This body holds a robot's turning drive and fixes it to the lift's carriage. Datum: the vertical turning axis and the reducer's seat (z = 0).

- Reducer: body 64 mm, 28.5 mm deep, twelve M3 on 74 mm.
- Motor stator: 60 mm, bonded, from z = -51 to -41; windings 56.4 mm across, 4.5 mm beyond each end.
- Cap below: face at z = -68, 58.4 mm spigot, four M4 on 70 mm.
- Carriage plate at y = -46: M6 threads at x = ±52, z = -8 and -56; 5 mm dowels at x = ±52, z = -32, standing out 8 mm.
- A 4 mm stop pin stands in the top at radius 44.5 mm.
- A cable bracket needs an upright flat at x = -46, with M4 at y = -18 and -2, z = -10.
- Peak torque 34 N m; tilting moment about 30 N m, with the arm out at full speed.
- 200 a year.

Reducer and motor must share one axis, so I mill the body from one piece of 6061 and let the bores step down from the top: 64.03, 60.05 and 58.4 mm. All three can be cut in one clamping. The last step is a shoulder on which the stator rests while its bond cures.

The barrel has a radius of 46 mm, which leaves 14 mm of wall for the reducer's threads. Toward the carriage it becomes square. That gives a broad foot, the flat side for the cable bracket, and metal round the stop pin. At 44.5 mm the pin would break out of the round part, so it stands at -45 degrees, in the square corner.

Ears 12 mm thick and 118 mm wide take the M6 and the dowels. The peak of 34 N m over their 104 mm spacing pulls with 327 N on a side, shared by two M6. The tilting moment adds about 250 N to each of the upper two, which stand 60 mm above the lower edge.

The part in build123d (millimetres):

```python
"""Turn housing."""

import math
from build123d import *

RAIL_SEAT = -86
BLOCK_H = 28
PLATE_BACK = RAIL_SEAT + BLOCK_H
PLATE_T = 12
PLATE_FACE = PLATE_BACK + PLATE_T
TURN_Z = 222
GEAR_BODY = 64
GEAR_PCD = 74
GEAR_SCREWS = 12
STATOR_D = 60
STATOR_Z = -51
HOUSING_H = 68
CAP_PCD = 70
CAP_SEAT = STATOR_D - 1.6
TURN_HOUSING_R, EAR_W, EAR_T, HOUSING_SCREW_X, HOUSING_SCREW_Z, HOUSING_DOWEL_Z = 46, 118, 12, 52, (166, 214), 190
FIXED_PIN_D = 4
FIXED_PIN_R = 44.5
FIXED_PIN_AT = -45
HARNESS_Y = -10
HARNESS_SCREW_Z = -10
HARNESS_SCREW_PITCH = 16
THREAD = {2: (0.4, 1.6, 2.4, 3.8, 1.5), 2.5: (0.45, 2.05, 2.9, 4.5, 2), 3: (0.5, 2.5, 3.4, 5.5, 2.5), 4: (0.7, 3.3, 4.5, 7, 3),
          5: (0.8, 4.2, 5.5, 8.5, 4), 6: (1, 5, 6.6, 10, 5), 8: (1.25, 6.8, 9, 13, 6)}
FIT = 0.02
UP, DOWN = (Align.CENTER, Align.CENTER, Align.MIN), (Align.CENTER, Align.CENTER, Align.MAX)
X, Y, Z = Vector(1, 0, 0), Vector(0, 1, 0), Vector(0, 0, 1)


def polar(r, angle):
    return r * math.cos(math.radians(angle)), r * math.sin(math.radians(angle))


def both(x, *rest):
    """A place and its mirror image across the middle."""
    return [(-x, *rest), (x, *rest)]


def facing(way, points):
    """Places on a face whose outside lies toward way."""
    return [Location(Plane(origin=p, z_dir=way)) for p in points]


def circle_of(pcd, count, z, way=Z, start=0):
    return facing(way, [(*polar(pcd / 2, start + 360 * k / count), z) for k in range(count)])


def drilled(places, d, depth):
    with Locations(*places):
        Cylinder(d / 2, depth, align=DOWN, mode=Mode.SUBTRACT)


def tapped(places, m, reach):
    """Blind threads for screws that reach so far in."""
    pitch, drill = THREAD[m][:2]
    drilled(places, m, reach + 2 * pitch)
    drilled(places, drill, reach + 4 * pitch)


def cleared(places, m, depth):
    drilled(places, THREAD[m][2], depth)


def counterbored(places, m, depth, sink):
    drilled(places, math.ceil(THREAD[m][3] * 2 + 1) / 2 + (m > 4) / 2, sink)
    cleared(places, m, depth)


def cone(places, d):
    """A countersink of 90 degrees, d across at the face."""
    with Locations(*[p * Location((0, 0, 0.5 - d / 2), 90) for p in places]):
        Cone(0.5, d / 2 + 0.3, d / 2 - 0.2, align=UP, mode=Mode.SUBTRACT)


HOUSING_SCREWS = [p for z in HOUSING_SCREW_Z for p in both(HOUSING_SCREW_X, z)]
DRIVE_BORE = [(CAP_SEAT, -HOUSING_H, STATOR_Z), (STATOR_D + 0.05, STATOR_Z, -30), (GEAR_BODY + 0.03, -30, 0)]  # the seats of cap, stator and gear
HARNESS_SCREWS = facing(-X, [(-TURN_HOUSING_R, HARNESS_Y + dy / 2, HARNESS_SCREW_Z) for dy in (-HARNESS_SCREW_PITCH, HARNESS_SCREW_PITCH)])


def drive_threads():
    tapped(circle_of(GEAR_PCD, GEAR_SCREWS, 0), 3, 5)
    tapped(circle_of(CAP_PCD, 4, -HOUSING_H, -Z, 45), 4, 7)


with BuildPart() as housing:
    with BuildSketch():
        Circle(TURN_HOUSING_R)
        with Locations((0, PLATE_FACE)):
            Rectangle(2 * TURN_HOUSING_R, -PLATE_FACE, align=(Align.CENTER, Align.MIN))
            Rectangle(EAR_W, EAR_T, align=(Align.CENTER, Align.MIN))
    extrude(amount=-HOUSING_H)
    with BuildSketch():  # the ears run into the barrel in round corners
        with Locations(*both(TURN_HOUSING_R + 17, PLATE_FACE + EAR_T)):
            Rectangle(34, 9, align=(Align.CENTER, Align.MIN))
            RectangleRounded(34, 20, 8.5, align=(Align.CENTER, Align.MIN), mode=Mode.SUBTRACT)
        Rectangle(2 * TURN_HOUSING_R + 17, 200, mode=Mode.INTERSECT)
    extrude(amount=-HOUSING_H)
    for d, z0, z1 in DRIVE_BORE:
        drilled(facing(Z, [(0, 0, z1)]), d, z1 - z0)
    cone(facing(Z, [(0, 0, 0)]), GEAR_BODY + 1)
    cone(facing(-Z, [(0, 0, -HOUSING_H)]), CAP_SEAT + 1)
    drive_threads()
    drilled(facing(Z, [(*polar(FIXED_PIN_R, FIXED_PIN_AT), 0)]), FIXED_PIN_D - FIT, 8)
    tapped(HARNESS_SCREWS, 4, 6.5)
    counterbored(facing(Y, [(x, PLATE_FACE + EAR_T + 9, z - TURN_Z) for x, z in HOUSING_SCREWS]), 6, EAR_T + 9, 11)
    drilled(facing(-Y, both(HOUSING_SCREW_X, PLATE_FACE, HOUSING_DOWEL_Z - TURN_Z)), 5 + FIT, 9)

result = housing.part
```
